Rear half of a toy's radio handset, held in a child's hands; 100,000 a year.

Datum: x from the middle, y up from the foot, z toward the thumbs from the joint with the front.
- Front: D-shaped, 100 x 90 mm, arch of 50 mm radius about y = 40. Its 5.5 mm bosses end at z = 3, at (±39, 14) and (±34, 57), for 2.6 mm screws from behind.
- 9 V block, 48.5 x 26.5 x 17.5 mm, along x at y = 21, loaded from behind. Two contacts at x = 28.6 push it against a 6 mm foam pad.
- Its cover: 61 mm wide, to y = 36.6, slides off past the foot; rails at the sides, a 14 mm latch to y = 51.1, pressed in by a finger.
- Circuit board: underside z = 7, screws at (±15, 67).
- Aerial: 1 mm wire in a 4 mm sleeve from y = 91 up, screwed at (0, 78).
- Slide switch, 8.6 x 3.7 x 3.7 mm, on the right shoulder, 28° from upright.

Overall thickness of the handset: 40 mm at most.

Almost everything in the handset is held by this half. Only the five buttons lie loose in the front, so the front is laid face down and this half is closed over it. Injection-moulded ABS gives the bay, posts and cradle in one shot and polishes well.

The shell is 15 mm deep with 2.4 mm walls, and a 7.5 mm round at the rim for the palms. A lip 1.1 mm thick and 1.6 mm high enters the front and lines up the halves. Four wells take the screws from behind, so no heads show on the face.

The battery bay is 26.9 mm wide and opens to the rear. Shoulders beside the plus contact leave 6.6 mm, which the small pole passes and the large one does not, so a reversed battery makes no contact.

The cover's recess has grooves for its rails. Beyond it lies a pocket for the latch, with a window through which a finger presses it in.

Posts carry the board at z = 7. Half a collar, 8.5 mm across, runs up to y = 99 and takes 8 mm of the aerial's sleeve. Ribs on the shoulder form a cradle for the switch. It is open toward the front, whose rib keeps the switch down only once the halves are closed, so a dab of hot-melt glue must hold the switch before this half is turned over.

The part in CadQuery (millimetres):

```python
"""Handset back."""

import math
import cadquery as cq

DRAFT = 0.6
PILOT_D = 2.1
CLEAR_D = 2.9
BOSS_D = 5.5
TOWER_D, TOWER_BORE, TOWER_FLOOR, TOWER_CUP = 8.6, 5.6, 1.8, 0.8  # screw wells
RUN = 0.2
GLUE_GAP = 0.1
CONTACT_SLOT = 0.4
CONTACT_W = 11.0
TAG_W = 2.6
SINGLE_SEAT = 7.5
LEAF_H = 3.6
HAND_W, HAND_H, HAND_T, HAND_CORNER, HAND_RIM, HAND_WALL, HAND_DRAFT = 100.0, 90.0, 30.0, 12.0, 7.5, 2.4, 1.0
ARCH_Y = HAND_H - HAND_W / 2
INNER_Z = HAND_T / 2 - HAND_WALL
COLLAR_D = 8.5
COLLAR_TOP = 99.0
SLEEVE_D = 4.0
SLEEVE_Y = 91.0
SLIDER_ANGLE = 28.0
SLIDER_R = 47.2
SLIDER_TRAVEL = 2.0
SLIDER_BODY = (8.6, 3.7, 3.7)
SLIDER_PLANE = cq.Plane(
    origin=(0, ARCH_Y, 0),
    xDir=(math.cos(math.radians(SLIDER_ANGLE)), -math.sin(math.radians(SLIDER_ANGLE)), 0),
    normal=(0, 0, 1),
)  # X along the slider's travel, Y outward
AERIAL_D = 1.0
AERIAL_Y = 78.0
HAND_TOWERS, HAND_TOWER_Z = [(39, 14), (-39, 14), (34, 57), (-34, 57)], 3.0
FLANGE_T, FLANGE_GAP, TACT_H = 1.0, 0.3, 3.1  # a button stands on its switch, clear of the front
BUTTON_Z = INNER_Z - FLANGE_GAP - FLANGE_T
TX_T = 1.2
TX_HOLES = [(15, 67), (-15, 67)]
TX_Z = BUTTON_Z - TACT_H - TX_T
BLOCK_L, BLOCK_W, BLOCK_T, BLOCK_POLES, BLOCK_Y = 48.5, 26.5, 17.5, 12.7, 21.0  # IEC 6LR61 9 V battery
BLOCK_X, BLOCK_FLOOR_Z = 28.6, TX_Z - 1.7  # its contacts' wall and the bay's floor
PLUS_NECK, PLUS_GUARD = 6.6, 5.9  # only the small pole passes between the shoulders that stand ahead of the plus leaf
PAD_T = 6.0
PAD_SQUEEZE = 2.0
BLOCK_END, BLOCK_Z = BLOCK_X - LEAF_H + 0.1 - BLOCK_L, BLOCK_FLOOR_Z - BLOCK_T / 2 - RUN
PAD_X = BLOCK_END + PAD_SQUEEZE - PAD_T
POLE_Y = [BLOCK_Y + BLOCK_POLES / 2, BLOCK_Y - BLOCK_POLES / 2]
COVER_HALF = 30.5
COVER_Y1 = 36.6
RAIL_W = 1.2
RAIL_T = 1.1
RAIL_Y = 12.0
LATCH_W = 14.0
LATCH_L = 14.5
LATCH_LIP = 8.0
LATCH_ROOM = 1.5


def block(x0, x1, y0, y1, z0, z1, r=0.0, draft=DRAFT, at="XY"):
    """A rib, pad or pocket that has its size at z0 and narrows toward z1, or widens if the draft is negative."""
    grow = 0.0
    if draft < 0:  # drawn at its wide end
        grow = abs(z1 - z0) * math.tan(math.radians(-draft))
        z0, z1, draft = z1, z0, -draft
    width, length = abs(x1 - x0) + 2 * grow, abs(y1 - y0) + 2 * grow
    base = cq.Workplane(at).workplane(offset=z0).center((x0 + x1) / 2, (y0 + y1) / 2)
    if r:
        base = base.placeSketch(cq.Sketch().rect(width, length).vertices().fillet(r + grow))
    else:
        base = base.rect(width, length)
    return base.extrude(z1 - z0, taper=draft)


def pegs(d, spots, z0, z1, draft=DRAFT):
    """Round bosses or holes that are d across at z0 and narrow toward z1."""
    end = d / 2 - abs(z1 - z0) * math.tan(math.radians(draft))
    way = cq.Vector(0, 0, 1 if z1 > z0 else -1)
    cone = cq.Solid.makeCone(d / 2, end, abs(z1 - z0), cq.Vector(0, 0, z0), way)
    return cq.Workplane("XY").pushPoints(spots).eachpoint(lambda loc: cone.moved(loc), True, True)


def bosses(spots, top, root, d=BOSS_D):
    return pegs(d, spots, top, root, -DRAFT)


def holes(d, spots, z0, z1, at="XY"):
    return cq.Workplane(at).workplane(offset=z0).pushPoints(spots).circle(d / 2).extrude(z1 - z0)


def pilots(spots, mouth, floor):
    """Tapered holes for thread-forming screws."""
    return pegs(PILOT_D + 0.06, spots, mouth, floor)


def towers(spots, top, root):
    """The outside of screw wells; the boss of the other shell seats at top."""
    return bosses(spots, top + TOWER_CUP, root, TOWER_D)


def tower_bores(spots, top, root):
    return (
        pegs(TOWER_BORE, spots, top - TOWER_FLOOR, root, -DRAFT)
        .union(holes(CLEAR_D, spots, top - TOWER_FLOOR, top))
        .union(pegs(BOSS_D + RUN, spots, top, top + TOWER_CUP, -15))
    )


def contact_slot(x, y, width, seat, mouth, neck=None):
    """A T-slot in a bay's end wall: the plate stands against x and on the seat; its leaf comes through the neck."""
    neck = neck or width - 1.8
    return block(x - PLUS_GUARD - 1, x, y - neck / 2, y + neck / 2, seat, mouth, draft=-DRAFT).union(
        block(x - CONTACT_SLOT, x, y - width / 2 - 0.05, y + width / 2 + 0.05, seat, mouth, draft=-DRAFT)
    )


def d_outline(inset):
    half = HAND_W / 2 - inset
    r = HAND_CORNER - inset
    return (
        cq.Workplane("XY")
        .moveTo(-half, ARCH_Y)
        .lineTo(-half, inset + r)
        .tangentArcPoint((-half + r, inset), relative=False)
        .lineTo(half - r, inset)
        .tangentArcPoint((half, inset + r), relative=False)
        .lineTo(half, ARCH_Y)
        .threePointArc((0, ARCH_Y + half), (-half, ARCH_Y))
        .close()
    )


def handset_half(inset=0.0):
    """The back of the case as a solid, inset from its skin."""
    return (
        d_outline(inset)
        .extrude(-(HAND_T / 2 - inset), taper=HAND_DRAFT)
        .faces("<Z")
        .edges()
        .fillet(HAND_RIM - inset)
    )


def handset_shell():
    """The back of the case with its half of the aerial's collar and of the slider's notch."""
    collar = (
        cq.Workplane("XZ", origin=(0, HAND_H - 1.5, 0))
        .circle(COLLAR_D / 2)
        .extrude(-(COLLAR_TOP - HAND_H + 1.5))
        .faces(">Y")
        .edges()
        .fillet(0.8)
        .cut(block(-COLLAR_D, COLLAR_D, 0, COLLAR_TOP + 1, 0, COLLAR_D, draft=0))
    )
    notch = 1.5 + SLIDER_TRAVEL / 2
    return (
        handset_half()
        .union(collar)
        .cut(handset_half(HAND_WALL))
        .cut(holes(SLEEVE_D + GLUE_GAP / 2, [(0, 0)], -SLEEVE_Y, -COLLAR_TOP, "XZ"))
        .cut(holes(AERIAL_D + 0.4, [(0, 0)], -SLEEVE_Y, 5 - HAND_H, "XZ"))
        .cut(block(-notch, notch, SLIDER_R, HAND_W, 0, -1.3, draft=0, at=SLIDER_PLANE))
    )


def handset_lip():
    """The back's lip, which enters the front; it stops short of the collar and the slider."""
    slider = SLIDER_PLANE.toWorldCoords((0, SLIDER_R, 0))
    return (
        d_outline(HAND_WALL - 1.1)
        .extrude(1.6)
        .cut(d_outline(HAND_WALL).extrude(1.6))
        .cut(holes(14, [(0, HAND_H), (slider.x, slider.y)], 0, 1.6))
    )


def block_bay():
    """What the outside of the mould forms in the back: bay, contact slots, the cover's recess and the room in which its latch bends."""
    bay = block(PAD_X + 0.1, BLOCK_X - 1.9, BLOCK_Y - BLOCK_W / 2 - RUN, BLOCK_Y + BLOCK_W / 2 + RUN, BLOCK_FLOOR_Z, -INNER_Z, draft=-DRAFT)
    bay = bay.cut(block(BLOCK_X - PLUS_GUARD, BLOCK_X, POLE_Y[0] - PLUS_NECK / 2 - 1.5, POLE_Y[0] + PLUS_NECK / 2 + 1.5, BLOCK_FLOOR_Z, 1 - INNER_Z))
    for y, neck in zip(POLE_Y, (PLUS_NECK, None)):
        bay = bay.union(contact_slot(BLOCK_X, y, CONTACT_W, BLOCK_Z + SINGLE_SEAT, -INNER_Z, neck=neck))
        bay = bay.union(block(BLOCK_X - 1, BLOCK_X, y - TAG_W / 2 - RUN, y + TAG_W / 2 + RUN, BLOCK_Z + SINGLE_SEAT - 0.5, TX_Z, draft=0))
    return (
        bay.union(block(-LATCH_W / 2 - RUN, LATCH_W / 2 + RUN, BLOCK_Y, COVER_Y1 + RUN, LATCH_ROOM - INNER_Z, -HAND_T, draft=0))
        .union(block(-COVER_HALF - RUN, COVER_HALF + RUN, -1, COVER_Y1 + RUN, -INNER_Z, -HAND_T, draft=0))
        .union(block(-COVER_HALF - RAIL_W - RUN, COVER_HALF + RAIL_W + RUN, -1, RAIL_Y, -INNER_Z, -HAND_T, draft=0))
    )


def cover_grooves():
    """What the inside of the mould forms: grooves for the cover's rails, and the pocket that its latch snaps into."""
    under = -INNER_Z - RAIL_T - 0.15
    grooves = block(-LATCH_W / 2 - RUN, LATCH_W / 2 + RUN, COVER_Y1 + RUN, COVER_Y1 + LATCH_L + 0.5, under, LATCH_ROOM - INNER_Z, draft=0)
    for side in (1, -1):
        grooves = grooves.union(
            block(side * (COVER_HALF + RUN), side * (COVER_HALF + RAIL_W + RUN), RAIL_Y, COVER_Y1 + RUN, under, 1.5 - INNER_Z, draft=0)
        )
    return grooves


def latch_window():
    return block(-LATCH_W / 2 - RUN, LATCH_W / 2 + RUN, COVER_Y1 + LATCH_LIP, COVER_Y1 + LATCH_L + 0.5, -INNER_Z, -HAND_T, draft=0)


length, depth, height = SLIDER_BODY
fittings = (
    towers(HAND_TOWERS, HAND_TOWER_Z, -HAND_T / 2)
    .union(bosses(TX_HOLES, TX_Z, -HAND_T / 2))
    .union(bosses([(0, AERIAL_Y)], -AERIAL_D / 2, -HAND_T / 2))
    .union(block(PAD_X - 1.5, BLOCK_X + 1.5, BLOCK_Y - BLOCK_W / 2 - 1.8, BLOCK_Y + BLOCK_W / 2 + 1.8, TX_Z, -INNER_Z, 1, -DRAFT))
    .union(block(-COVER_HALF - 3, COVER_HALF + 3, 0, COVER_Y1 + 1.8, 1.4 - INNER_Z, -INNER_Z - 0.5, draft=0))  # the cover's seat
    # the switch's cradle
    .union(block(-2, 2, SLIDER_R - depth - 1.4, SLIDER_R + 2, -height / 2, -HAND_T / 2, draft=-DRAFT, at=SLIDER_PLANE))
)
for way in (1, -1):
    fittings = fittings.union(
        block(way * (length / 2 + 0.1), way * (length / 2 + 1.5), SLIDER_R - depth - 1.4, SLIDER_R + 2, 0, -HAND_T / 2, draft=-DRAFT, at=SLIDER_PLANE)
    ).union(
        block(way * (length / 2 - 0.9), way * (length / 2 + 1), SLIDER_R - depth - 1.4, SLIDER_R - depth - 0.1, 0, -HAND_T / 2, draft=-DRAFT, at=SLIDER_PLANE)
    )
room = handset_half(1.5).union(block(-HAND_W, HAND_W, 0, HAND_H, 0, HAND_T, draft=0))
fittings = fittings.intersect(room)

result = (
    handset_shell()
    .union(handset_lip())
    .union(fittings)
    .cut(block_bay())
    .cut(cover_grooves())
    .cut(latch_window())
    .cut(tower_bores(HAND_TOWERS, HAND_TOWER_Z, -HAND_T))
    .cut(pilots(TX_HOLES, TX_Z, -INNER_Z))
    .cut(pilots([(0, AERIAL_Y)], 0, -INNER_Z + 1))
)
```
